- The upper part of a mandolin's bridge: the eight strings cross it, and it passes their motion down to two thumbwheels.
- Datum: the centre line, and the top of the 16 mm thumbwheels. The wheels run on upright 4 mm studs, 26 mm to each side.
- Pairs of strings cross at 5.75 and 17.25 mm to each side, 3.2 mm between the two strings of a pair. Their undersides lie 9.6 mm up.
- Gauges in order: 1.02, 0.66, 0.38 and 0.28 mm. To play in tune, the first pair must be the longest; the third is 1 mm shorter, the second 2 mm and the fourth 3 mm.
- The strings press down with 240 N in all, and a tenth more when it is raised, and hold it in place.
- The wheels raise and lower it by 4 mm in all, sometimes one side more than the other.
- 3,000 a year.

It is a beam on two supports, 52 mm apart. I rout it from rosewood, 8 mm wide and 8.5 mm high, and 68 mm long so that wood remains outside the studs. With 60 N from each pair, the moment in the middle is 120 x 26 - 60 x (17.25 + 5.75) = 1,740 N·mm. That gives 1,740 / 96 mm³ = 18 MPa, or 20 MPa with the saddle raised, low for rosewood.

The tuning asks for a different length for each pair, so the crest isn't one straight line. Each pair has its own land, 2 mm wide and 1.5 mm high, shifted along the strings by +1.5, -0.5, +0.5 and -1.5 mm.

The grooves are 60 degree Vs cut to each gauge, which puts every underside 0.4 mm below the 10 mm top. The deepest is 0.9 mm, so none cuts into the beam.

The stud holes go right through and are 4.3 mm, loose enough for the saddle to slide and to tilt a little when one wheel is turned alone.

CAD program (FreeCAD, mm):

```python
"""Saddle."""

import math

import FreeCAD as App
import Part
from FreeCAD import Vector

STUD_Y = 26
SADDLE_HOLE = 4.3
SADDLE_L, SADDLE_W, SADDLE_H, LAND = 68, 8, 10, (2, 8, 1.5)
COURSES = [(1.02, 1.5), (0.66, -0.5), (0.38, 0.5), (0.28, -1.5)]  # gauge, and the saddle's offset, G to E
SADDLE_SPACING = (11.5, 3.2)
SADDLE_SINK, GROOVE_H = 0.4, 1.8


def string_y(spacing):
    """From the outer G string to the outer E string."""
    return [(course - 1.5) * spacing[0] + side * spacing[1] / 2 for course in range(4) for side in (-1, 1)]


def groove_roots(spacing, sink):
    """Each 60 degree groove is cut to its gauge, so that all strings lie this deep with their undersides."""
    return [(y, -sink - COURSES[i // 2][0] / 2) for i, y in enumerate(string_y(spacing))]


def grooves(spacing, sink):
    """V-grooves along x in a face at z = 0."""
    half_width = GROOVE_H * math.tan(math.pi / 6)
    cuts = []
    for y, z in groove_roots(spacing, sink):
        root = Vector(-SADDLE_W, y, z)
        left = root + Vector(0, -half_width, GROOVE_H)
        right = root + Vector(0, half_width, GROOVE_H)
        profile = Part.Face(Part.makePolygon([root, right, left, root]))
        cuts.append(profile.extrude(Vector(2 * SADDLE_W, 0, 0)))
    return cuts


def saddle_lands():
    """The middle of the crest under each course."""
    return [(offset, (course - 1.5) * SADDLE_SPACING[0]) for course, (_, offset) in enumerate(COURSES)]


def slot(length, width, height):
    """A bar along y with round ends, standing on z = 0."""
    r = width / 2
    y = length / 2 - r
    outline = [
        Part.LineSegment(Vector(r, -y, 0), Vector(r, y, 0)),
        Part.Arc(Vector(r, y, 0), Vector(0, y + r, 0), Vector(-r, y, 0)),
        Part.LineSegment(Vector(-r, y, 0), Vector(-r, -y, 0)),
        Part.Arc(Vector(-r, -y, 0), Vector(0, -y - r, 0), Vector(r, -y, 0)),
    ]
    return Part.Face(Part.Wire([curve.toShape() for curve in outline])).extrude(Vector(0, 0, height))


lands = []
for x, y in saddle_lands():
    land = Part.makeBox(LAND[0], LAND[1], SADDLE_H, Vector(x - LAND[0] / 2, y - LAND[1] / 2, 0))
    upright = [edge for edge in land.Edges if edge.BoundBox.ZLength > SADDLE_H / 2]
    lands.append(land.makeFillet(0.5, upright))

saddle = slot(SADDLE_L, SADDLE_W, SADDLE_H - LAND[2]).multiFuse(lands).removeSplitter()
for groove in grooves(SADDLE_SPACING, SADDLE_SINK):
    saddle = saddle.cut(groove.translated(Vector(0, 0, SADDLE_H)))
for y in (STUD_Y, -STUD_Y):
    saddle = saddle.cut(Part.makeCylinder(SADDLE_HOLE / 2, SADDLE_H, Vector(0, y, 0)))

result = saddle
Part.show(result)
```
